Heavier, oily parts with a flat face at least 36 mm across need a flat ribbed suction cup that an operator can fit at the machine. The datum is the underside of the hexagon on the metal adapter that holds it.

- Lift: 0.9 kg from a level face at 60 kPa, with a safety factor of 4.
- Adapter, going down: 6 mm shank for 5.6 mm, then a 7.8 mm head, 2.2 mm long and tapering to 5.2 mm, with a 3.1 mm air bore.
- Locking ring on the neck: 3 mm high, 9.6 mm bore, 14.5 mm outside. Its inner groove, at mid-height, is 1.2 mm wide and 0.3 mm deep.
- The cup should stay on the adapter at its full vacuum pull.
- Its lip may reach 17 mm below the datum.
- No glue.
- 20,000 a year.

The lift needs 35.3 N, or a 27.4 mm sealing circle. I use 29 mm, which pulls 39.6 N, inside a 32 mm lip. Pressed onto its ribs the lip spreads to about 33 mm, so it stays on a 36 mm face.

That pull makes the neck the critical place. It is 9.5 mm outside with a 6 mm bore, and three ridges stand in to 5.5 mm. The shank presses the ridges outwards until the rubber is squeezed against the ring. A plain 5.5 mm seat below them seals, and an 8 mm undercut takes the head. Four lugs hold the ring.

Six ribs, up to 3.2 mm wide, carry the work 2.3 mm above the lip and leave air channels between them. A 1.2 mm radius blends the skirt into the 12.4 mm waist.

The cup is compression moulded in nitrile, for the oil, at 50 Shore A. The lip of a soft, undersized cup may draw in and let go of the work at about 26 N, short of the 35.3 N needed, so samples must be pulled.

The part in FreeCAD (millimetres):

```python
"""Large nitrile cup, its lip on z = 0. The brief's datum, the underside of the hexagon, is at the neck's top, z = 14.5."""

import math
import FreeCAD as App
import Part
from FreeCAD import Vector

LEAD_IN = 0.3
SHANK_L = 5.6
HEAD_D, HEAD_TIP, HEAD_L, HEAD_LAND, HEAD_R = 7.8, 5.2, 2.2, 0.8, 0.3  # barbed head
RING_H = 3
SEAT_D = 5.5  # stretches 9% on the shank and seals there
UNDERCUT_D = HEAD_D + 0.2
NECK_WALL = 1.75
neck_d, mouth, ridges = 9.5, 7.4, 3
CUP_EDGE_R = 0.25
lip, seal, waist = 32, 29, 12.4
skirt_z, shoulder_z, height = 6.6, 10.5, 14.5
recess_z, rib_z, blend, rib_w = 4.5, 2.3, 1.2, 3.2
CUP_HOLE = 4
LIP_EDGE = 0.3
MOUTH_L = 0.6
RIDGE_R, RIDGE_PITCH = 0.4, 1.1
RIBS = 6
RIB_GAP = 0.5  # between the air hole and the ribs' inner ends
RIB_ROOT = 0.3
LUGS, LUG_ARC = 4, 42
LUG_R, LUG_H = 0.7, 0.4

ORIGIN = Vector(0, 0, 0)
Z_AXIS = Vector(0, 0, 1)


def half_section(*corners):
    """Face in the XZ plane through corners (radius, z) or (radius, z, fillet)."""
    points = [Vector(corner[0], 0, corner[1]) for corner in corners]
    edges = []
    last = points[-1]  # the last corner is always sharp
    for i, corner in enumerate(corners):
        point = points[i]
        if len(corner) == 2:
            edges.append(Part.LineSegment(last, point).toShape())
            last = point
            continue
        radius = corner[2]
        back = (points[i - 1] - point).normalize()
        ahead = (points[(i + 1) % len(points)] - point).normalize()
        half_angle = back.getAngle(ahead) / 2
        setback = radius / math.tan(half_angle)
        start = point + back * setback
        middle = point + (back + ahead).normalize() * (radius / math.sin(half_angle) - radius)
        end = point + ahead * setback
        edges.append(Part.LineSegment(last, start).toShape())
        edges.append(Part.Arc(start, middle, end).toShape())
        last = end
    return Part.Face(Part.Wire(edges))


def neck_lug(radius, z):
    """A round bead along an arc of the neck, with domed ends."""
    start = (360 / LUGS - LUG_ARC) / 2
    centre = Vector(radius, 0, z)
    circle = Part.makeCircle(LUG_R)
    circle.Placement = App.Placement(
        centre, App.Rotation(Vector(1, 0, 0), 90) * App.Rotation(Z_AXIS, 90))
    bead = Part.Face(Part.Wire(circle)).revolve(ORIGIN, Z_AXIS, LUG_ARC)
    dome = Part.makeSphere(LUG_R, centre, Z_AXIS, -90, 90, 180)
    lug = bead.multiFuse([dome.rotated(centre, Z_AXIS, 180), dome.rotated(ORIGIN, Z_AXIS, LUG_ARC)])
    return lug.rotated(ORIGIN, Z_AXIS, start)


bore = neck_d - 2 * NECK_WALL
undercut_z = height - SHANK_L
floor_z = undercut_z - HEAD_L
rib_in = CUP_HOLE / 2 + RIB_GAP
rib_out = seal / 2 - (seal - CUP_HOLE) / 2 * rib_z / recess_z + RIB_ROOT
lug = neck_lug(neck_d / 2 + LUG_H - LUG_R, shoulder_z + RING_H / 2)

# Skirt, waist and neck
outside = half_section(
    (0, 0), (lip / 2, 0), (lip / 2, LIP_EDGE), (waist / 2, skirt_z, blend),
    (waist / 2, shoulder_z, CUP_EDGE_R), (neck_d / 2, shoulder_z, CUP_EDGE_R),
    (neck_d / 2, height, CUP_EDGE_R), (0, height))
rubber = outside.revolve(ORIGIN, Z_AXIS, 360)
recess = half_section((0, 0), (seal / 2, 0), (CUP_HOLE / 2, recess_z), (0, recess_z))
rubber = rubber.cut(recess.revolve(ORIGIN, Z_AXIS, 360))

# Ribs: the work lands on their flat faces, and the air passes between them
rib = Part.Face(Part.makePolygon([
    Vector(rib_in, -rib_w / 4, rib_z), Vector(rib_out, -rib_w / 2, rib_z),
    Vector(rib_out, rib_w / 2, rib_z), Vector(rib_in, rib_w / 4, rib_z),
    Vector(rib_in, -rib_w / 4, rib_z)])).extrude(Vector(0, 0, recess_z - rib_z))
rib = rib.makeFillet(CUP_EDGE_R, [e for e in rib.Edges if e.BoundBox.ZLength > 1])
rubber = rubber.multiFuse([rib.rotated(ORIGIN, Z_AXIS, i * 360 / RIBS) for i in range(RIBS)])

# Bore with its lead-in; below it the seat, the undercut for the adapter's head and the air hole
socket = half_section(
    (0, recess_z), (CUP_HOLE / 2, recess_z), (CUP_HOLE / 2, floor_z), (HEAD_TIP / 2, floor_z),
    (UNDERCUT_D / 2, undercut_z - HEAD_LAND, HEAD_R), (UNDERCUT_D / 2, undercut_z, HEAD_R),
    (SEAT_D / 2, undercut_z), (SEAT_D / 2, shoulder_z - LEAD_IN), (bore / 2, shoulder_z),
    (bore / 2, height - MOUTH_L), (mouth / 2, height), (0, height))
rubber = rubber.cut(socket.revolve(ORIGIN, Z_AXIS, 360))

# Ridges that grip the shank under the lock ring
rubber = rubber.multiFuse([
    Part.makeTorus(SEAT_D / 2 + RIDGE_R, RIDGE_R, Vector(0, 0, height - (i + 1) * RIDGE_PITCH))
    for i in range(ridges)])

# Lugs that catch in the lock ring's groove
rubber = rubber.multiFuse([lug.rotated(ORIGIN, Z_AXIS, i * 360 / LUGS) for i in range(LUGS)])

result = rubber.removeSplitter()
Part.show(result)
```
